At the end of each track frame, two upright 4 mm steel plates, 109.5 mm apart, overhang the last cross tube and carry the idler wheel between them; this part ties them together above the wheel so that they can't fold sideways. From the idler's axis, the plates' top edges lie 36 mm up, and nut windows centred 155 and 237 mm inboard leave about 45 and 56 mm of each plate's height. A turn on soft ground pushes the axle sideways with 620 N. The wheel is 188 mm across, its flange and screw heads stay within 20 mm of its mid-plane, and it slides up to 38 mm inboard; the track's guide teeth circle it at 74 mm radius. It lives in mud, and 300 are needed a year.

Left alone, the two plates bend sideways at the nearer window: 620 N x 162 mm on 240 mm³ is about 420 MPa, more than S355 yields at. A flat 3 mm web across their top edges offers 3 x 113.5² / 6 = 6,440 mm³, and the stress there falls to 16 MPa. Its two legs beside the wheel see 76.

It is laser-cut from S355 and welded on. At 113.5 mm wide it covers half of each plate's edge and leaves the other half as a ledge for the fillet. It starts 264 mm inboard, past both windows.

A 48 mm slot, open at the outer end, lets the wheel through with 4 mm beside its flange. The slot closes 132 mm inboard; the wheel, slid fully back, reaches 125 mm at this height. The web stops 10 mm beyond the axis, since the guide teeth come as near as 25 mm.

CAD program (build123d, mm):

```python
"""Beam web. Its origin lies over the idler's axis; the slot clears the idler when it is slid back."""

from build123d import *

CROSS = 40
CROSS_Y = (445, 990, 1430)
WHEEL_R = 94
IDLER_Y = 1626
AXLE_L = 109.2
BEAM_T = 4
BEAM_GAP = AXLE_L + 0.3
IDLER_TRAVEL = 38
SPANNER_WINDOW, SPANNER_LAND = (30, 54), 6  # either side of the last crossmember, for the tension nuts
WEB_T, WEB_END, WEB_SLOT = 3, 10, 48  # joins both plates into a channel over the idler's overhang

start = CROSS_Y[2] - CROSS / 2 - SPANNER_WINDOW[0] - 3 * SPANNER_LAND - IDLER_Y
with BuildPart() as web:
    with BuildSketch():
        with Locations(((start + WEB_END) / 2, 0)):
            Rectangle(WEB_END - start, BEAM_GAP + BEAM_T)
        RectangleRounded(2 * (WHEEL_R + IDLER_TRAVEL), WEB_SLOT, 12, mode=Mode.SUBTRACT)
    extrude(amount=WEB_T)

result = web.part
```
